Under the loose lid of a cleaning robot we need an inner deck that shuts the user off from a circuit board and leads fused at 15 A, also while the dust bin is out. IEC 60335-1 applies. Datum: robot centre on the floor, x left, y rearward.

- Six chassis posts, tops at 79 mm: (±50, -119), (-85, 36), (132, 62), (-110, 82), (100, 102).
- The lid rests at 86 mm, inside radius 167. It has 3.6 mm pegs at (±100, 64) and 6 x 2 mm magnets at (±70, -138) and (±122, 98).
- The bin, 92 x 98 mm, covers y -52 to 46 and drops in from above. Its lower surround, behind y = 3, reaches up to 47.8 mm. On its left an air duct meets it at y -10 to 42, but below 62 mm only at y 6 to 42; behind it a tunnel roof stands 63.5 mm high. Ahead of y = 3 a brush housing lies across under it, with a round top of 21.5 mm radius about y = -25 at 18 mm height; it floats up 7 mm.
- A push button's 10 mm stem slides at (0, -95). Its head is 61 mm wide and reaches down to 81.1 mm.
- A 63 x 37 mm water box lifts out at (-32.5, 137). Its valve stands out 2.2 mm at the rear.
- A 28 mm loudspeaker sits at (-76, 0).
- A blower left of the bin blows rearward over the tunnel roof at x 76 to 92; its air must be turned to the left.
- Behind y = 27 the rear shell surrounds the deck with an inside radius of 171.9 mm. Ahead of that the deck stays within radius 167, clear of the bumper, which moves back 3.5 mm.

Yearly need: 200,000.

The deck is a guard first, so it is moulded in PC-ABS of flame class V0. It is a 3 mm plate at 83 to 86 mm, with everything else hanging from it.

The bin's well is the main feature. Its walls, about 1.8 mm thick, stand 0.8 mm clear of the bin. They go down to 48 mm, just above the lower surround, and ahead of it to 28 mm, but keep 8 mm away from the curve of the brush housing. With the bin out they stand between the user and the board. Ahead of the lower surround a gap stays open under them, so the standard's test probe has to be tried there. Two windows free the air duct and the tunnel roof. Their edges lean 3 degrees, because the two halves of the mould shut on each other there and would wear on an upright face.

The probe's finger is 12 mm thick. Under side walls that ended at 48 mm all along, the gap over the round brush housing would grow from 8.5 mm at y = -25 to 22 mm at y = -45 and -5, and let it in. The 8 mm stop it, and still leave about 1 mm when the housing floats up. Ahead of the housing 11 mm are left to the wall of the battery bay.

One hole remains. Beside the duct its window is open from 62 mm down to the housing, 18 mm wide, and there the finger still gets in. The deck can't close it, because it is lowered past the upper part of the duct. The duct's designer is asked for a flange on the duct's rim, 2 mm thick, at y -10 to 6, down to the same line 8 mm off the housing, but not below 36 mm, where the lower surround begins. Until the duct has it, the guard misses its need.

The water box's opening has walls too, because with the box out a hand would reach the leads ahead of it and beside it. The front wall ends at 73 mm, 9.5 mm above the tunnel roof. It is only 1 mm thick, as the shaft of the mop's slide motor passes 0.3 mm ahead of it. It stops at x = -42, where a hose crosses; there the box's level sensor, 72 mm high, leaves 11 mm under the plate, too little for the finger.

The right wall is 1.8 mm thick and goes down to 48 mm. A gap of 5 mm lets the box's hose through. The piece ahead of this gap is only 4 mm long, so it is 3 mm thick. Under the wall a finger still comes to the pump, whose lead is on the far side, so the probe has to be tried here as well. On the left the clean water tank stands in the way. Behind the box run only the leads of the charging contacts, which the station feeds with 2 A, and of the docking eye. In the box's place a hand also reaches the leads of its level sensor and of a drop sensor under it. Eye and sensors are fed with 3.3 V by a regulator that gives 0.8 A, so none of these leads carries the 15 A.

The opening's right rear corner is rounded at 10 mm, which leaves 2.3 mm of plate to the deck's edge and still clears the box. At 5 mm, like the other corners, it would leave only 0.8 mm.

The lid's left peg drops into a 4 mm hole and the right one into a slot 2 mm longer, so spacing errors do not jam it. Magnets sit in blind pockets.

Bosses reach down to the posts and sink the screw heads below the lid. The button's stem gets a guide 8.6 mm long. With about 0.3 mm of play the button still tilts by nearly 2 degrees when pressed off centre, until its rim meets the dish 1.1 mm below.

CAD program (CadQuery, mm):

```python
"""Deck. Inner top deck."""

import math
import cadquery as cq

LEFT, RIGHT = 1, -1
SIDES = (LEFT, RIGHT)
DRAFT, PIN_DRAFT, SHUT_OFF = 0.5, 0.7, 3  # the last is the lean of edges at which a mould's halves shut on each other
SKIN = 3.0
WALL = 2.5
THIN = 2.0
CLEAR = 3.2
LEAD_IN = 0.3
BODY_R = 175
TOP = 90
SHELL_START = 24
DECK_Z = 83
DECK_TOP = 86
LID_R = 167
POST_TOP = 79
MAGNET_T = 2
DECK_POSTS = [(50, -119), (-50, -119), (-85, 36), (132, 62), (-110, 82), (100, 102)]
MAGNETS = [(s * x, y) for x, y in ((70, -138), (122, 98)) for s in SIDES]
LID_PEGS, PEG_HOLE, PEG_SLOT = [(s * 100, 64) for s in SIDES], 4, 2  # the left peg stands in a hole, the right in a slot so much longer
BUTTON_Y = -95
BUTTON_R = 30.5
BUTTON_SEAT = 80
BUTTON_FOOT = 71.4
SPEAKER_AT = (-76, 0)
BIN_X = 46
BIN_Y0 = -52
BIN_Y1 = 46
BIN_R = 3
BIN_WELL_Z = 48
ROLL_Y, ROLL_Z, HOUSING_R = -25, 18, 21.5  # brush housing under the bin
APRON_Z, APRON_Y, APRON_GAP = 28, 2, 8  # foot and rear end of the well's deeper part, and its distance from the housing
DUCT = (-10, 42, 36, 82.3)
TUNNEL_ROOF = 61
TANK_X = 32.5
TANK_Y = 137
TANK_W = 63
TANK_D = 37
# Walls at the water box's opening: ends in x and y, and foot. One in front, two on the right with the box's hose between them
TANK_WALLS = [(-42, -6, 116.8, 117.8, 73), (-67.8, -64.8, 120.2, 124.2, BIN_WELL_Z), (-66.6, -64.8, 129.3, 152, BIN_WELL_Z)]


def level(z, x=0, y=0):
    return cq.Workplane("XY", origin=(x, y, z))


def block(x0, x1, y0, y1, top, foot, lean=DRAFT):
    """A rectangular block that narrows downward by lean degrees."""
    return level(top, (x0 + x1) / 2, (y0 + y1) / 2).rect(x1 - x0, y1 - y0).extrude(foot - top, taper=lean)


def bore(d, x, y, mouth, end, lean=0):
    """A hole with a lead-in at its mouth; a drafted one measures d at half its depth."""
    off = (mouth - end) / 2 * math.tan(math.radians(lean))
    return (
        cq.Workplane("XZ", origin=(x, y, 0))
        .polyline([(0, mouth), (d / 2 + off + LEAD_IN, mouth), (d / 2 + off, mouth - LEAD_IN), (d / 2 - off, end), (0, end)])
        .close()
        .revolve(360, (0, 0, 0), (0, 1, 0))
    )


def skin_r(z, inside=0.0):
    """Radius of the drafted side wall at height z."""
    return BODY_R - inside - (TOP - z) * math.tan(math.radians(DRAFT))


def bin_block(grow, top):
    plan = cq.Sketch().rect(2 * (BIN_X + grow), BIN_Y1 - BIN_Y0 + 2 * grow).vertices().fillet(BIN_R + grow)
    return level(top, 0, (BIN_Y0 + BIN_Y1) / 2).placeSketch(plan).extrude(APRON_Z - top, taper=DRAFT)


def across(points, x0, x1):
    """A profile (y, z) extruded from x0 to x1."""
    return cq.Workplane("YZ", origin=(x0, 0, 0)).polyline(points).close().extrude(x1 - x0)


def well_windows():
    """Openings of the deck's well toward the intake duct and over the mop tunnel; their edges lean."""
    lean = math.tan(math.radians(SHUT_OFF))
    y0, y1, spread = DUCT[0] - 0.9, DUCT[1] + 0.9, (DECK_Z - APRON_Z) * lean
    duct = across([(y0, DECK_Z), (y1, DECK_Z), (y1 + spread, APRON_Z), (y0 - spread, APRON_Z)], BIN_X, BIN_X + 5)
    roof, y = TUNNEL_ROOF + WALL + 0.2, BIN_Y1 - 0.5
    tunnel = across([(y, roof), (60, roof), (60, BIN_WELL_Z), (y - (roof - BIN_WELL_Z) * lean, BIN_WELL_Z)], -60, 60)
    corner = block(BIN_X - 3, 60, DUCT[1] - 2, 60, roof, BIN_WELL_Z, 0)
    return duct, tunnel, corner


def apron_cutters():
    """They end the well above the lower surround, and ahead of that keep it off the brush housing, which floats up."""
    foot = APRON_Z - 1
    front = APRON_Y - (BIN_WELL_Z - foot) * math.tan(math.radians(SHUT_OFF))
    rear = across([(APRON_Y, BIN_WELL_Z), (60, BIN_WELL_Z), (60, foot), (front, foot)], -60, 60)
    housing = cq.Workplane("YZ", origin=(-60, ROLL_Y, ROLL_Z)).circle(HOUSING_R + APRON_GAP).extrude(120)
    return rear, housing


def tank_opening():
    """Its right rear corner is rounder, to leave more plate to the deck's edge."""
    return (
        level(DECK_Z, -TANK_X, TANK_Y + 1.8)
        .rect(TANK_W + 1.4, TANK_D + 5)
        .extrude(DECK_TOP - DECK_Z)
        .edges("|Z and (>X or <Y)")
        .fillet(5)
        .edges("|Z and <X and >Y")
        .fillet(10)
    )


# the bin's well shuts off board and leads
body = bin_block(2.55, DECK_Z)
for cutter in (*apron_cutters(), *well_windows()):
    body = body.cut(cutter)

# plate, wider toward the rear
rear = (
    level(DECK_Z)
    .circle(skin_r(DECK_Z, SKIN) - 0.2)
    .extrude(DECK_TOP - DECK_Z)
    .intersect(block(-200, 200, SHELL_START + 4, 200, DECK_TOP, DECK_Z, 0))
)
body = level(DECK_Z).circle(LID_R).extrude(DECK_TOP - DECK_Z).union(rear).union(body)

# posts, magnet seats and button seat
body = (
    body.union(level(DECK_Z).pushPoints(DECK_POSTS).circle(6).extrude(POST_TOP - DECK_Z, taper=2))
    .union(level(DECK_Z).pushPoints(MAGNETS).circle(5).extrude(-1))
    .union(level(DECK_Z, 0, BUTTON_Y).circle(BUTTON_R + 3.3).extrude(BUTTON_SEAT - THIN - DECK_Z, taper=2))
    .union(level(BUTTON_SEAT - THIN, 0, BUTTON_Y).circle(7.2).extrude(BUTTON_FOOT - BUTTON_SEAT + THIN, taper=DRAFT))
)

# exhaust channel
for ends in ((73.6, 75.6, 50, 79), (73.6, 148, 77, 79)):
    body = body.union(block(*ends, DECK_Z, TUNNEL_ROOF + WALL + 0.2))

# speaker ring
body = body.union(level(DECK_Z, *SPEAKER_AT).circle(15.8).circle(14.1).extrude(-3))

# wells
body = (
    body.cut(bin_block(0.8, DECK_TOP))
    .cut(level(DECK_TOP).pushPoints(DECK_POSTS).circle(4).extrude(POST_TOP + THIN - DECK_TOP, taper=2))
    .cut(level(DECK_TOP, 0, BUTTON_Y).circle(BUTTON_R + 1).extrude(BUTTON_SEAT - DECK_TOP, taper=2))
)
for at in MAGNETS:
    body = body.cut(bore(6.1, *at, DECK_TOP, DECK_TOP - 0.1 - MAGNET_T))

# holes for button, lid pegs and screws
body = (
    body.cut(bore(10.2, 0, BUTTON_Y, BUTTON_SEAT, BUTTON_FOOT, PIN_DRAFT))
    .cut(bore(PEG_HOLE, *LID_PEGS[0], DECK_TOP, DECK_Z))
    .cut(level(POST_TOP).pushPoints(DECK_POSTS).circle(CLEAR / 2).extrude(DECK_Z - POST_TOP))
    .cut(level(DECK_TOP, *LID_PEGS[1]).slot2D(PEG_SLOT + PEG_HOLE, PEG_HOLE).extrude(DECK_Z - DECK_TOP))
    .cut(
        level(DECK_TOP, *LID_PEGS[1])
        .slot2D(PEG_SLOT + PEG_HOLE + 2 * LEAD_IN, PEG_HOLE + 2 * LEAD_IN)
        .extrude(-LEAD_IN, taper=45)
    )
)

body = body.cut(tank_opening())
for *ends, foot in TANK_WALLS:  # they shut off the leads while the water box is out
    body = body.union(block(*ends, DECK_Z, foot))

# speaker holes
for r, n in ((4.5, 5), (9.5, 10)):
    body = body.cut(level(DECK_Z, *SPEAKER_AT).polarArray(r, 0, 360, n).circle(1.2).extrude(DECK_TOP - DECK_Z))

result = body
```
